Top cover for the hip pulleys of a powered prosthesis; it also carries the hip's angle sensor. Heights run outward from the bearing housing's outer face, the rest from the hip axis.

- Pulleys 52 mm across, from 3 to 25; the steel shaft ends at 28.
- Sensor: a disc 22 mm across and 1 thick, with a chip 1 mm high that must stand 1 mm from the shaft's end, on the axis.
- Its 3 mm lead leaves downward, 20° forward of vertical, and may not rub on the shaft.
- The lower cover starts 20 mm below the axis: 58 mm wide outside, 54 inside, outer face at 33.
- A back plate fills 0 to 2.5. Two 2.9 mm screws pass it 23.5 mm to each side, 40 mm below the axis, into posts that start at 4.5.
- The socket's front is 36 mm behind the axis.
- Knocks and clothing only. Five a year.

Collar, lip and screw tongues all belong in one thin shell, and at five a year no mould pays, so it is sintered in PA12.

The shell has a 29 mm radius and a 2 mm wall, which clears the pulleys by 1 mm and continues the lower cover's outline. Its inner face is at 31, so the sensor's 2 mm leave the chip 1 mm from the shaft.

A collar of 22.2 mm bore centres the sensor, and opens where the lead leaves. On the bare face a 3 mm lead would touch the shaft's end, so it lies in a channel 0.8 mm deep, which gives that much clearance.

A lip reaches 4 mm into the lower cover with 0.3 mm of play and hides the seam; it is interrupted for the lead. Two tongues, 2 mm thick, run down between back plate and posts, so the lower cover's screws hold this part too.

The model, in FreeCAD:

```python
"""Red cap, about the hip axis: x forward, y up, z outward. The bearing housing's outer face, from which the brief counts its heights, lies at z = 40."""

import math
import FreeCAD as App
import Part
from FreeCAD import Vector

OUT = Vector(0, 0, 1)
IN = Vector(0, 0, -1)


def polar(radius, angle):
    return radius * math.cos(math.radians(angle)), radius * math.sin(math.radians(angle))


def grid(xs, ys, zs):
    return [(x, y, z) for x in xs for y in ys for z in zs]


def both(size, middle=0):
    return middle - size, middle + size


SHAFT_DISTANCE = 85
PRINT_GAP = 0.3
HOUSING_LUGS = ((20, 40), (-11, 4))
ENCODER_D = 22
SIGNAL_LEAD_D = 3
SHELL_R, SHELL_WALL, SHELL_SPAN, SHELL_EDGE, SHELL_SEAM = 29, 2, (HOUSING_LUGS[0][1], 73), 3, -20
BACK_PLATE_T, EAR_T = 2.5, 2
SHELL_SCREWS = grid(both(23.5), [-40], [SHELL_SPAN[0]])
HIP_LEAD_HOLE, SENSOR_COLLAR = (14, -37), (ENCODER_D + 0.2, ENCODER_D + 3, 1.2)
HIP_LEAD_ANGLE, HIP_LEAD_SUNK = -70, 0.8  # the sensor's lead is glued into a channel in the red cap, clear of the top shaft's keyed end


def block(xs, ys, zs):
    return Part.makeBox(xs[1] - xs[0], ys[1] - ys[0], zs[1] - zs[0], Vector(xs[0], ys[0], zs[0]))


def sector(radii, angles, z0, z1):
    r0, r1 = radii
    ring = Part.makeCylinder(r1, z1 - z0, Vector(0, 0, z0), OUT, angles[1] - angles[0])
    ring = ring.cut(Part.makeCylinder(r0, z1 - z0, Vector(0, 0, z0)))
    return ring.rotated(Vector(0, 0, 0), OUT, angles[0])


def drilled(points, way, d, depth):
    """Holes in a face that looks along the way."""
    return [Part.makeCylinder(d / 2, depth, Vector(*point), way * -1) for point in points]


def slotted(ends, way, width, depth):
    """A slot with round ends, its floor at the two points."""
    a, b = [Vector(*end) for end in ends]
    along = (b - a).normalize() * (width / 2)
    side = Vector(-along.y, along.x, 0)
    wire = Part.Wire([
        Part.LineSegment(a - side, b - side).toShape(),
        Part.Arc(b - side, b + along, b + side).toShape(),
        Part.LineSegment(b + side, a + side).toShape(),
        Part.Arc(a + side, a - along, a - side).toShape(),
    ])
    return Part.Face(wire).extrude(way * depth)


def capsule(inset, z0, z1, edge=0.0):
    """The body round both pairs of pulleys."""
    body = slotted([(0, -SHAFT_DISTANCE, z0), (0, 0, z0)], OUT, 2 * (SHELL_R - inset), z1 - z0)
    if edge:
        body = body.makeFillet(edge, [e for e in body.Edges if e.CenterOfMass.z > z1 - 0.001])
    return body


SHELL_ROOM = (SHELL_SPAN[0], SHELL_SPAN[1] - SHELL_WALL)
BACK_PLATE_FACE = SHELL_SPAN[0] + BACK_PLATE_T

inset, lap = SHELL_WALL + PRINT_GAP, 4
cap = capsule(0, *SHELL_SPAN, SHELL_EDGE)
cap = cap.cut(capsule(SHELL_WALL, *SHELL_ROOM, 1))
cap = cap.common(block(both(SHELL_R), (SHELL_SEAM, SHELL_R), SHELL_SPAN))

lip = capsule(inset, BACK_PLATE_FACE, SHELL_ROOM[1] - PRINT_GAP, 1)
lip = lip.common(block(both(SHELL_R), (SHELL_SEAM - lap, SHELL_SEAM), SHELL_SPAN))
lip = lip.fuse(block(both(SHELL_R - 1), (SHELL_SEAM, SHELL_SEAM + lap), (BACK_PLATE_FACE, SHELL_ROOM[1] + 0.5)))
lip = lip.cut(block(both(SHELL_R - inset - 1.4), (-SHELL_R, 0), (0, SHELL_ROOM[1] - PRINT_GAP - 1.2)))
lip = lip.cut(block((HIP_LEAD_HOLE[0] - 18, HIP_LEAD_HOLE[0]), (-SHELL_R, 0), (0, SHELL_SPAN[1])))
cap = cap.fuse(lip).removeSplitter()

cap = cap.fuse(sector([d / 2 for d in SENSOR_COLLAR[:2]], (-50, 270), SHELL_ROOM[1] - SENSOR_COLLAR[2], SHELL_ROOM[1] + 0.5))  # it centres the hip angle sensor, and is open for its lead
cap = cap.cut(slotted([(*polar(r, HIP_LEAD_ANGLE), SHELL_ROOM[1] + HIP_LEAD_SUNK) for r in (ENCODER_D / 2, SHELL_R)], IN, SIGNAL_LEAD_D + 1, HIP_LEAD_SUNK))
for x, y, _ in SHELL_SCREWS:
    cap = cap.fuse(block(both(SHELL_R - inset - abs(x), x), (y - 4, SHELL_SEAM), (BACK_PLATE_FACE, BACK_PLATE_FACE + EAR_T)))
cap = cap.cut(drilled(SHELL_SCREWS, IN, 3.2, BACK_PLATE_T + EAR_T))

result = cap.removeSplitter()
Part.show(result)
```
